- One sheet of one tooth in a twelve-tooth motor stator. The teeth are wound singly, then closed into a ring.
- Datum: motor axis; y runs out along the tooth.
- Frame: bore 53 H6, aluminium, shrunk over the ring, which must still be gripped at 100 °C.
- Rotor: 26.2 mm over its wrap, eight poles, up to 4500 rpm.
- Coil: 15 turns side by side along the tooth at 0.55 mm pitch, with 0.25 mm of insulation at each end of the row.
- End caps locate by a peg of up to 1.24 mm, 24.6 mm from the axis.
- A 2 mm pin through the frame reaches in to 25.95 mm from the axis, 7.5° from a tooth's middle toward +x.
- Stack length 28 mm; 13.4 million sheets a year.

At 13.4 million a year this is a carbide-die stamping, and one shape must serve every place in the ring. At 4500 rpm the field alternates at 4 × 75 = 300 Hz. 0.5 mm M400-50A is the economical sheet for that, and 56 of them make the stack. Bonding varnish on the strip joins them when baked.

The slot is 8.8 mm deep: 15 × 0.55 mm of wire and two liners take 8.75. The tooth is 3.8 mm wide, so each side of the yoke carries the flux of 1.9 mm. The yoke keeps 2.05 mm even beside the 1.3 mm peg hole. Tips 5.6 mm wide, with rounded corners, leave a slot mouth of 1.6 mm.

A round tongue and groove, 0.03 mm apart, line up neighbouring teeth. The ring measures 53.09 mm, for the shrink fit. Every sheet has the pin's notch, so no tooth is special.

The part in FreeCAD (millimetres):

```python
"""Stator lamination. Coated with bonding varnish; 56 make a segment, baked between stops to its length within 0.1."""

from math import cos, radians, sin
import FreeCAD as App
import Part
from FreeCAD import Vector

SQUARE = 60
HALF = SQUARE / 2
STATOR_PIN_D, STATOR_PIN_L = 2, 4  # keys the stator
SLOTS = 12
STATOR_D, STATOR_BORE = 53.09, 27  # the closed ring is gauged to 0.02 either way, so the frame still grips it at 100 C
STATOR_TURN = 7.5  # from the tooth's middle to the stator pin, toward +x
LAM_T = 0.5
TOOTH_W, TIP_W, TIP_BACK, YOKE_FACE = 3.8, 5.6, 14.4, 23.2
TONGUE_AT, TONGUE_R, PEG_AT, PEG_HOLE = 25.25, 0.5, 24.6, 1.3
NOTCH_W, NOTCH_AT = STATOR_PIN_D + 0.1, HALF - STATOR_PIN_L - 0.15  # for the stator pin

Z = Vector(0, 0, 1)


def polar(r, angle):
    return Vector(r * cos(radians(angle)), r * sin(radians(angle)), 0)


def centred_box(x, y, length, width):
    return Part.makeBox(length, width, LAM_T, Vector(x - length / 2, y - width / 2, 0))


def upright_edges(shape):
    return [e for e in shape.Edges if e.BoundBox.ZLength > LAM_T / 2]


def rounded_box(x, y, length, width, radius):
    box = centred_box(x, y, length, width)
    return box.makeFillet(radius, upright_edges(box))


def lamination():
    half = 180 / SLOTS
    s = Part.makeCylinder(STATOR_D / 2, LAM_T, Vector(0, 0, 0), Z, 2 * half)
    s.rotate(Vector(0, 0, 0), Z, 90 - half)
    s = s.cut(Part.makeCylinder(STATOR_BORE / 2, LAM_T))
    for side in (1, -1):
        s = s.cut(rounded_box(side * (TOOTH_W / 2 + 5), (TIP_BACK + YOKE_FACE) / 2, 10, YOKE_FACE - TIP_BACK, 0.3))
        s = s.cut(centred_box(side * (TIP_W / 2 + 1), TIP_BACK, 2, 4))
    s = s.removeSplitter()
    s = s.makeFillet(0.25, [e for e in upright_edges(s) if abs(abs(e.CenterOfMass.x) - TIP_W / 2) < 0.01])
    notch = rounded_box(NOTCH_AT + 1, 0, 2, NOTCH_W, 0.25)
    notch.rotate(Vector(0, 0, 0), Z, 90 - STATOR_TURN)
    s = s.cut(notch)
    s = s.fuse(Part.makeCylinder(TONGUE_R, LAM_T, polar(TONGUE_AT, 90 + half))).removeSplitter()
    return s.cut(Part.makeCylinder(TONGUE_R + 0.03, LAM_T, polar(TONGUE_AT, 90 - half)))


result = lamination().cut(Part.makeCylinder(PEG_HOLE / 2, LAM_T, Vector(0, PEG_AT, 0)))
Part.show(result)
```
